Design the roof of a quadcopter's electronics bay; the battery is strapped on top of it. Coordinates are mm from the craft's centre at the roof's underside, x right, y forward.

- M2 screws from above: tail posts (±9.9, -57), camera cage (±12.3, 24.3) and (±12.3, 38.4).
- The pack weighs 72 g and may pull with 29 N in a crash. Its strap is 15 wide and is centred on y 0.
- A battery plug 10.2 x 5.2 on its leads must pass up through the roof near y 23.
- A button under (-4.2, -6) must be reachable with a pin.
- Side covers stand below with pegs 1.8 in diameter and 1 high at (±10.4, -11.5) and (±10.4, 14.5).
- At full tilt the lens barrel rises through the roof's level ahead of about y 37, widening to about 7 either side of centre at y 41 and 9 at y 45.

Mass matters. Build rate is 1,000 a year.

A 2 mm plate of aluminium 7075-T6, routed underside up, joins the cage to the tail posts. Its front is forked: the middle ends at y 32.5 and two horns, 9.6 mm from the centre line on their inner sides, run on to the front screws, so the lens barrel can rise between them.

The strap passes through two slots of 16.5 x 1.7 mm, 10.4 mm from centre, and bears on the metal between them. The lead opening is 11.6 mm at its widest and 8.2 mm long, which lets the plug through. Three pairs of windows lighten the plate, and one of them lies over the button. The strap runs under the roof as far back as y -7.5 and so covers the button, at y -6: with the pack off, the strap is drawn out before the pin goes in.

A pocket 1.1 mm deep in the underside takes out more mass and leaves 0.9 mm. It stops short of the strap slots and the cover pegs. The peg holes are blind, 1.4 mm deep, so the covers are trapped when the roof goes on and nothing shows above.

The model, in CadQuery:

```python
"""Top plate."""

import math
import cadquery as cq

PLATE_T = 2
M2_CLEAR = 2.2
TAIL_X, TAIL_Y = 9.9, -57
CAGE_X = 12.3
CAGE_TOP_SCREWS = (24.3, 38.4)
PEG_HOLE = 2.2
ROOF_PEGS = [(10.4, -11.5), (10.4, 14.5)]
ROOF_HOLE_H = 1.4
TOP_HALF = [(7, 32.5, 2), (9.6, 36, 2), (9.6, 41, 1.2), (14.6, 41, 2), (14.6, 35.5, 3), (13.9, 34, 3), (13.9, 28.5, 3), (14.6, 27, 3), (14.6, 22, 3),
            (12.5, 18.5, 4), (12.5, -15, 4), (13.3, -18, 4), (13.3, -28, 4), (12.2, -31, 4), (12.2, -44, 4), (13, -47, 4), (12.7, -60, 2.6),
            (8, -60, 2), (6, -57.3, 2)]
TOP_WINDOWS = [[(2.2, 15, 0.8), (2.2, 7, 1), (5.4, 4.2, 0.8), (5.4, 11.5, 1)],
               [(2.8, -0.5, 0.8), (2.8, -23, 0.8), (5.9, -17.5, 2), (5.9, -6, 2)],
               [(2.9, -26.5, 0.8), (2.9, -49.5, 0.8), (6, -45, 2), (6, -33, 2)]]
TOP_POCKET, TOP_POCKET_H = [(8.2, 17, 1.6), (8.2, -14, 2), (10.6, -16.5, 2), (10.6, -51, 2), (5.5, -54.5, 2)], 1.1  # in the underside
LEAD_HOLE = [(5.8, 26.7, 1), (5.8, 20.8, 1.5), (2, 18.5, 1.5)]  # lets the XT30 plug through
STRAP_X, STRAP_L, STRAP_W = 10.4, 16.5, 1.7


def outline(corners):
    """A closed outline from corners (x, y, radius)."""
    path = cq.Workplane("XY")
    for k, (x, y, r) in enumerate(corners):
        p = cq.Vector(x, y)
        a, b = ((cq.Vector(*corners[n % len(corners)][:2]) - p).normalized() for n in (k - 1, k + 1))
        half = a.getAngle(b) / 2
        run = r / math.tan(half)
        start, end = p + a * run, p + b * run
        crown = p + (a + b).normalized() * (r / math.sin(half) - r)
        path = path.lineTo(start.x, start.y) if k else path.moveTo(start.x, start.y)
        path = path.threePointArc((crown.x, crown.y), (end.x, end.y))
    return path.close()


def left(corners):
    return [(-x, y, r) for x, y, r in reversed(corners)]


def both_sides(corners):
    return corners + left(corners)


def pair(x, y):
    return [(x, y), (-x, y)]


plate = outline(both_sides(TOP_HALF)).extrude(PLATE_T)
for window in (*TOP_WINDOWS, *map(left, TOP_WINDOWS), both_sides(LEAD_HOLE)):
    plate = plate.cut(outline(window).extrude(PLATE_T))
plate = plate.cut(outline(both_sides(TOP_POCKET)).extrude(TOP_POCKET_H))

straps = (
    cq.Workplane("XY")
    .pushPoints(pair(STRAP_X, 0))
    .slot2D(STRAP_L, STRAP_W, 90)  # for a 15 mm battery strap
    .extrude(PLATE_T)
)
screws = (
    cq.Workplane("XY")
    .pushPoints(pair(TAIL_X, TAIL_Y) + [at for y in CAGE_TOP_SCREWS for at in pair(CAGE_X, y)])
    .circle(M2_CLEAR / 2)
    .extrude(PLATE_T)
)
pegs = (
    cq.Workplane("XY")
    .pushPoints([at for peg in ROOF_PEGS for at in pair(*peg)])
    .circle(PEG_HOLE / 2)
    .extrude(ROOF_HOLE_H)  # for the side covers
)

result = plate.cut(straps).cut(screws).cut(pegs)
```
